Design the top cover for the straight run of a 1000 A busbar fitting, between an upright that steps up to a taller box and an elbow that turns 90° to the right; both neighbours have the cover's own section, and the joints must keep out dust and splashing water (IP54). Measured along the centre line from the upright's inner face, at wall-top level, the elbow's corner lies at 260 mm; the side walls' flanges reach 42 mm to each side, with grooves 4 wide and 3 deep at 17 that are filled with epoxy paste just before the cover goes on, and 5 mm holes 30 mm out, at 50 and 180 on the right and 50 and 240 on the left. The housing is 125 mm wide and rises 25 mm above the walls. Someone may put 90 kg on 125 mm of its edges, and in a short circuit each wall pushes outward with 33 N/mm (0.6 MPa × 110 mm ÷ 2). Yearly need: 400, out of 860 m of this section.

The short circuit decides the underside. On the right the rivets are 130 mm apart and would each take 33 × 130 = 4.3 kN, more than a 3 mm floor bears round one (about 4 kN). So two 2.5 × 2.5 mm tongues run the whole length and bear in the walls' grooves, and the rivets mainly hold the cover down. The epoxy paste must fill the 0.75 mm beside each tongue and set before the busbar is live: with that play left open, the rivets would take the thrust first.

The load on top decides the floor. Half of 90 kg on each lip, 18.75 mm beyond the flange, gives 450 × 18.75 ÷ (125 × 3²/6) = 45 MPa; a 1.5 mm sheet would see 180, over the 170 that 6063-T6 bears.

Tongues and lips of constant section suit extrusion, and 860 m a year pays for the die. One end is bevelled at 45° in the side view for the upright, the other mitred at 45° in the plan for the elbow. Along the mitre a 2 mm deep bevel forms half of a V-groove for the weld, whose bead stays as laid. The cover is painted, with bare laps for earthing.

The model, in OpenSCAD:

```openscad
// Run cover.

$fn = 96;

WIDTH = 125;
RUN = 400;
BOX = 140;  // the upright's inner face; like RUN and the rivets' x, measured from the middle of the taller box
POLES = ["PE", "L1", "L2", "L3", "N"];
LIVE = len(POLES) - 1;
BAR_T = 4;
PE_T = 2;
EPOXY = 0.25;  // a seamless coat on each welded conductor, and layers of half-lapped tape over it
TAPE_T = 0.125;
TAPE_LAYERS = 2;
FILM = EPOXY + TAPE_LAYERS * 2 * TAPE_T;
STACK_PITCH = BAR_T + 2 * FILM;
STACK = PE_T + LIVE * STACK_PITCH;
WALL = 3;
LIP_T = 3.5;
LIP_OUT = 22;
LIP_IN = 7;
LIP_R = 1;
COVER_H = WALL + LIP_OUT;
TONGUE_W = 2.5;  // two tongues lock into the side walls, and take their thrust in a short circuit
TONGUE_H = 2.5;
TONGUE_R = 0.5;
TONGUE_OUT = 5;  // from the stack
TONGUE_LINE = STACK / 2 + TONGUE_OUT;
SEAM_L = 135;
SEAM_DEPTH = 2;  // V-groove under the bead of the elbow's mitre
RIVET_HOLE = 5;
RIVET_LINE = 30;
RUN_FRONT_RIVETS = [for (x = [190, 320]) [x, -RIVET_LINE]];
RUN_BACK_RIVETS = [for (x = [190, 380]) [x, RIVET_LINE]];

length = RUN - BOX;
start = 45;
mitre = 45;
rivets = [for (p = concat(RUN_FRONT_RIVETS, RUN_BACK_RIVETS)) [p[0] - BOX, p[1]]];
eps = 0.01;


// Rounds the inner corners, then the outer ones.
module rounded(r) {
    offset(r = r) offset(delta = -r)
        offset(r = -r) offset(delta = r)
            children();
}

// All that lies beyond a cut across a section at x, turned by mitre in the plan
// and by bevel in the side view; side is 1 for the far side, -1 for the near one.
module saw_cut(x, mitre = 0, bevel = 0, side = 1) {
    translate([x, 0, 0])
        rotate([0, bevel, -mitre])
            translate([side * 2 * WIDTH, 0, 0])
                cube(4 * WIDTH, center = true);
}

module cover_section() {
    rounded(TONGUE_R) {
        rounded(LIP_R) {
            translate([-WIDTH / 2, 0])
                square([WIDTH, WALL]);
            for (side = [-1, 1])
                translate([side * (WIDTH - LIP_T) / 2, (COVER_H - LIP_IN) / 2])
                    square([LIP_T, COVER_H + LIP_IN], center = true);
        }
        for (side = [-1, 1])
            translate([side * TONGUE_LINE - TONGUE_W / 2, -TONGUE_H])
                square([TONGUE_W, TONGUE_H + WALL / 2]);
    }
}

module seam_groove() {
    hull()
        for (side = [-1, 1])
            translate([side * SEAM_L / 2, 0, -SEAM_DEPTH])
                cylinder(h = SEAM_DEPTH + eps, r1 = 0, r2 = SEAM_DEPTH + eps);
}

difference() {
    translate([-WIDTH, 0, 0])
        rotate([90, 0, 90])
            linear_extrude(height = length + 2 * WIDTH)
                cover_section();

    saw_cut(0, bevel = start, side = -1);
    saw_cut(length, mitre = mitre);

    translate([length, 0, WALL])
        rotate([0, 0, 90 - mitre])
            seam_groove();

    for (p = rivets)
        translate([p[0], p[1], -eps])
            cylinder(h = WALL + 2 * eps, d = RIVET_HOLE);
}
```
